We need the part that closes the gear chamber of a small rotary gripper and carries both the spindle's upper bearing and the rotation gearmotor. Heights count from its seat in the gear housing, plan positions from the spindle axis.

- Housing: 42 mm bore below the seat, true to the lower bearing. The joint above is at +8. The body is 47 mm wide with its back 25.5 mm behind the axis; leave it 1.5 mm of wall. M3 screws pass at ±17, 32 forward, and ±19.5, 21.5 back. Two 3 mm dowels stand in it from +3.5 up, at +20, 15 back, and −20, 25.5 forward.
- Bearing: 25 x 37 x 7, from −2 to +5. On its outer ring lies a wave spring, 36.6 x 32 and 1.7 high, pushing up with 260 N.
- A 31 mm nut turns in the middle, up to +10.
- Gearmotor: axis 29 mm forward, 24 mm across, 14 mm pilot 2 high, 6 mm shaft pointing down, three M2.5 on a 19 mm circle, 0.72 N m peak.

Yearly need: 1,500.

Two shafts must stay parallel and 29 mm apart, so one milled aluminium plate holds both. A spigot of 41.98 mm, 3 mm long, enters the housing's own 42 mm bore, which puts the upper bearing in line with the lower. Spigot and 37 mm bearing bore are cut in one set-up.

The bore ends in a 1.1 mm lip with a 32.5 mm hole. The lip takes the spring, and the nut turns clear inside it. 260 N over π × 37 × 1.1 = 128 mm² is 2 MPa in shear.

The plate is 7.8 mm thick, 0.2 under the joint, so that the housings close on each other and not on it. Four M2.5 screws hold it against the spring, 65 N each. Their heads sink 2.6 mm from above; the motor's three sink as far from below, clear of the seat. The outline is a 42.4 mm waist with four ears and a 13 mm nose radius round the motor, which keeps clear of the housing screws and dowels.

CAD program (CadQuery, mm):

```python
"""Motor plate. Carries the upper bearing, its wave spring and the rotation gearmotor; its spigot enters the lower bearing's seat.

The plate is drawn with its seat in the gear housing at z = 0. The constants that end in _Z count from the gear housing's lower face, 22 mm below that seat.
"""

import math
import cadquery as cq

EDGE = 0.3
LEAD = 0.5  # lead-in of the bearing seat, and spare depth under the motor's pilot
CLEAR = {2: 2.2, 2.5: 2.7, 3: 3.4}
SINK_D = {2: 4.2, 2.5: 4.8, 3: 5.8}


def both_sides(*points):
    return [(side * x, y) for x, y in points for side in (1, -1)]


def on_circle(radius, count, start=0):
    return [(radius * math.cos(a), radius * math.sin(a)) for a in (math.radians(start + 360 * k / count) for k in range(count))]


MODULE = 0.5
GEAR_TEETH, DRIVE_TEETH = 80, 36
MOTOR_Y = -MODULE * (GEAR_TEETH + DRIVE_TEETH) / 2
BEARING_B = 7
LOWER_BEARING, UPPER_BEARING = (30, 42, BEARING_B), (25, 37, BEARING_B)  # 61806 and 61805
UPPER_Z = 20
NUT_Z = UPPER_Z + BEARING_B
WAVE_H = 1.7
SHOULDER_Z = NUT_Z + WAVE_H
SLIP = 0.02  # play of a located fit
PLATE_Z, PLATE_SPIGOT, PLATE_LIP_D, PLATE_SHAFT_HOLE = 22, 3, 32.5, 8
PLATE_H, PLATE_WAIST = 7.8, 42.4  # the plate stays under the joint of the housings
PLATE_SCREWS = both_sides((12.5, 20), (16.5, -18.5))
PLATE_EAR = 3.5
PLATE_NOSE_R = 13
PLATE_FILLET = 3.5
PLATE_SINK = 2.6
ROTATION_MOTOR = dict(pilot=14, holes=on_circle(9.5, 3, 30))
PILOT_H = 2


def polar(center, radius, angle):
    return (center[0] + radius * math.cos(angle), center[1] + radius * math.sin(angle))


def plate_outline():
    rear, front, motor = PLATE_SCREWS[0], PLATE_SCREWS[2], (0, MOTOR_Y)
    ear, nose, waist = PLATE_EAR, PLATE_NOSE_R, PLATE_WAIST / 2
    dx, dy = front[0], front[1] - MOTOR_Y
    flank = math.atan2(dy, dx) - math.acos((nose - ear) / math.hypot(dx, dy))  # the flank touches ear and nose
    front_x, rear_x = front[0] + ear, rear[0] + ear
    return (
        cq.Workplane("XY")
        .moveTo(0, MOTOR_Y - nose)
        .threePointArc(polar(motor, nose, (flank - math.pi / 2) / 2), polar(motor, nose, flank))
        .lineTo(*polar(front, ear, flank))
        .threePointArc(polar(front, ear, flank / 2), (front_x, front[1]))
        .lineTo(front_x, -math.sqrt(waist**2 - front_x**2))
        .threePointArc((waist, 0), (rear_x, math.sqrt(waist**2 - rear_x**2)))
        .lineTo(rear_x, rear[1])
        .threePointArc(polar(rear, ear, math.pi / 4), (rear[0], rear[1] + ear))
        .lineTo(0, rear[1] + ear)
        .mirrorY()
    )


def at_waist(edge):
    """The upright edges at which the waist meets the rest of the outline."""
    center = edge.Center()
    return abs(math.hypot(center.x, center.y) - PLATE_WAIST / 2) < 1e-3


spigot = (
    cq.Workplane("XY")
    .circle((LOWER_BEARING[1] - SLIP) / 2)
    .extrude(-PLATE_SPIGOT)
    .faces("<Z")
    .edges()
    .chamfer(EDGE)
)

plate = plate_outline().extrude(PLATE_H).edges("|Z").filter(at_waist).fillet(PLATE_FILLET).union(spigot)

# bearing seat
plate = (
    plate.faces("<Z")
    .workplane(origin=(0, 0, 0))
    .cboreHole(PLATE_LIP_D, UPPER_BEARING[1], SHOULDER_Z - PLATE_Z + PLATE_SPIGOT)
)
plate = plate.faces("<Z").edges(cq.selectors.RadiusNthSelector(0)).chamfer(LEAD)

# plate screws
plate = (
    plate.copyWorkplane(cq.Workplane("XY", origin=(0, 0, PLATE_H)))
    .pushPoints(PLATE_SCREWS)
    .cboreHole(CLEAR[2.5], SINK_D[2.5], PLATE_SINK)
)

# motor pilot and shaft
plate = (
    plate.copyWorkplane(cq.Workplane("XY", origin=(0, MOTOR_Y, PLATE_H)))
    .pushPoints([(0, 0)])
    .cboreHole(PLATE_SHAFT_HOLE, ROTATION_MOTOR["pilot"] + SLIP, PILOT_H + LEAD)
)
plate = (
    plate.faces(">Z")
    .edges(cq.selectors.NearestToPointSelector((0, MOTOR_Y, PLATE_H)))
    .chamfer(EDGE)
)

# motor screws, heads on the lower side
for diameter, depth in ((SINK_D[2.5], PLATE_SINK), (CLEAR[2.5], PLATE_H)):
    plate = plate.cut(
        cq.Workplane("XY", origin=(0, MOTOR_Y, 0))
        .pushPoints(ROTATION_MOTOR["holes"])
        .circle(diameter / 2)
        .extrude(depth)
    )

result = plate
```
